Design the ring that holds a bearing pair's outer races in the sleeve of a test table's spindle. Take the sleeve's top face as datum. The sleeve's bore is 210 mm and the upper race's face lies 4 mm below the datum, give or take the bearings' width tolerance. The sleeve has eight M6 tapped holes on a 226 mm circle. Outside them stand screw heads that reach in to 251 mm diameter. The shaft's head, 196 mm across, turns inside the ring, and dust should not get past it easily. A fixed cover lies 14 mm above the datum. The pair is matched back to back, and a nut on the shaft closes its preload of about 3 kN through the inner races. The ring has to keep the outer races seated while gravity tilts the shaft with up to 250 N m. Forty a year.

The ring must press on the race and never on the sleeve, or the bearings stay loose. So I give it a spigot 5 mm long where the race lies only 4 mm down. The flange then stands 1 mm clear of the sleeve, more than the bearings' width tolerance can use up.

The spigot is 209.9 mm across and centres itself in the 210 mm bore. The flange is 246 mm, clear of the neighbouring screw heads, and 9 mm thick. Eight countersunk M6 screws keep the top flat, 10 mm above the sleeve and 4 mm under the cover. Even at 5 kN each they give 40 kN. The ring meets the race on a circle of about 204 mm, where 250 N m lifts one side only if the ring presses with less than 4 x 250 / 0.204 = 4.9 kN. The bore of 198 mm leaves a 1 mm gap round the turning shaft, which keeps out coarse dust without rubbing.

It is turned from C45 tube, drilled in a jig and blackened.

CAD program (build123d, mm):

```python
"""Spindle clamp ring; z = 0 on the end face of the shaft's head, 42 mm above the sleeve's top face."""

import math
from typing import NamedTuple
from build123d import *

CLEARANCE = {3: 3.4, 4: 4.5, 5: 5.5, 6: 6.6, 8: 9, 10: 11, 12: 13.5}
SUNK_HEAD = 2.24  # ISO 10642, times the thread
IN_FACE = (Align.CENTER, Align.CENTER, Align.MAX)


class Holes(NamedTuple):
    """Equal holes in one face, whose z points out of the metal."""
    face: Plane
    spots: list
    d: float
    depth: float
    kind: str = "drilled"  # or tapped, reamed
    through: bool = True
    pitch: float = 0
    head: float = 0  # width of a counterbore or countersink
    sunk: float = 0  # depth of a counterbore
    lead: float = 0  # chamfer of a counterbore's mouth


def countersunk(face, spots, m, depth):
    return Holes(face, spots, CLEARANCE[m], depth, head=SUNK_HEAD * m)


def polar(r, angle):
    return r * math.cos(math.radians(angle)), r * math.sin(math.radians(angle))


def ring(count, circle, start=0):
    return [polar(circle / 2, start + k * 360 / count) for k in range(count)]


def above(z):
    return Plane.XY.offset(z)


def pilot_depth(holes):
    """How deep the drill goes at full width: three pitches past a blind thread."""
    return holes.depth + (0 if holes.through else 3 * holes.pitch)


def pilot_width(holes):
    return round((holes.d - {"tapped": holes.pitch, "reamed": 0.2, "drilled": 0}[holes.kind]) * 20 + 0.01) / 20


def drill_point(d, angle=118):
    return d / 2 / math.tan(math.radians(angle / 2))


def drill(*patterns):
    """Cuts hole patterns in the part that is being built."""
    for holes in patterns:
        with Locations(holes.face), Locations(*holes.spots):
            Cylinder(holes.d / 2, holes.depth, align=IN_FACE, mode=Mode.SUBTRACT)
            if pilot_depth(holes) > holes.depth:
                Cylinder(pilot_width(holes) / 2, pilot_depth(holes), align=IN_FACE, mode=Mode.SUBTRACT)
            if not holes.through:
                with Locations((0, 0, -pilot_depth(holes))):
                    Cone(0, pilot_width(holes) / 2, drill_point(pilot_width(holes)), align=IN_FACE, mode=Mode.SUBTRACT)
            if holes.sunk:
                Cylinder(holes.head / 2, holes.sunk, align=IN_FACE, mode=Mode.SUBTRACT)
            elif holes.head:
                Cone(holes.d / 2, holes.head / 2, (holes.head - holes.d) / 2, align=IN_FACE, mode=Mode.SUBTRACT)
            if holes.lead:
                Cone(holes.head / 2, holes.head / 2 + holes.lead, holes.lead, align=IN_FACE, mode=Mode.SUBTRACT)


def corners(profile):
    """The points (radius, z) of a turned profile, whose rows are (diameter, z) or (diameter, z, chamfer)."""
    plain, points = [Vector(row[0] / 2, row[1]) for row in profile], []
    for k, row in enumerate(profile):
        near = (plain[k - 1], plain[(k + 1) % len(plain)])
        points += [plain[k] + (p - plain[k]).normalized() * row[2] for p in near] if len(row) > 2 else [plain[k]]
    return [(p.X, p.Y) for p in points]


def section_of(profile):
    with BuildSketch(Plane.XZ) as half:
        with BuildLine():
            Polyline(*corners(profile), close=True)
        make_face()
    return half.sketch


def turned(profile, *patterns):
    with BuildPart() as piece:
        revolve(section_of(profile), axis=Axis.Z)
        drill(*patterns)
    return piece.part


SHAFT_HEAD = 196
BEARING_OD = 210
BEARING_TOP = -46
SLEEVE_TOP = -42
CLAMP_OD, CLAMP_TOP, CLAMP_GAP = 246, -32, 1
CLAMP_BOLTS = ring(8, 226)
CLAMP = [(SHAFT_HEAD + 2, BEARING_TOP, 0.5), (BEARING_OD - 0.1, BEARING_TOP, 0.5), (BEARING_OD - 0.1, SLEEVE_TOP + CLAMP_GAP), (CLAMP_OD, SLEEVE_TOP + CLAMP_GAP, 0.5), (CLAMP_OD, CLAMP_TOP, 0.5), (SHAFT_HEAD + 2, CLAMP_TOP, 0.5)]
CLAMP_HOLES = [countersunk(above(CLAMP_TOP), CLAMP_BOLTS, 6, CLAMP_TOP - SLEEVE_TOP)]

result = turned(CLAMP, *CLAMP_HOLES)
```
